On our chain conveyors a photocell looks straight up to see when a pallet stands centred. It needs a seat on the outer side of the conveyor's steel beam, a tube 120 mm high. From the beam's outer face, the photocell's axis is 20 mm out. From the beam's top edge, its rear nut bears on the seat's underside, 20 mm down. The photocell has an M18 x 1 thread, 24 mm of it ahead of the rear nut, and two nuts, 24 mm across flats and 4 mm thick. Pallets pass 30 mm above the beam's top edge. People step around here, so allow for a boot: 300 N at the axis. We build 40 a year.

A small flat plate, welded by one edge to the beam, is all this takes. I make it 40 x 40 mm with the hole in the middle, which puts the axis 20 mm from the beam and makes the plate the same either way round. The nut is 27.7 mm over its corners, so it turns with 6 mm to spare.

The hole is 18.5 mm. At 6 mm thick, plate and upper nut use 10 of the 24 mm of thread. The photocell's tip ends 4 mm above the beam's top edge, 26 mm under the pallets.

A boot's 300 N, 20 mm from the weld, makes 6 N m. On a section of 40 x 6 mm that is 25 MPa. S235 is laser cut with its hole in one go, and is welded before painting.

The part in CadQuery (millimetres):

```python
"""Photocell tab. The origin is on the photocell's axis, in the plate's underside; the beam's outer face is at x = -20, and its top edge at z = 20."""

import cadquery as cq

CLEAR = {6: 6.6, 8: 9, 10: 11, 12: 13.5, 16: 17.5, 18: 18.5, 20: 22, 24: 25}
SENSOR_D = 18
CELL_TAB = (40, 40, 6)


result = (
    cq.Workplane("XY")
    .rect(*CELL_TAB[:2])
    .circle(CLEAR[SENSOR_D] / 2)
    .extrude(CELL_TAB[2])
)
```
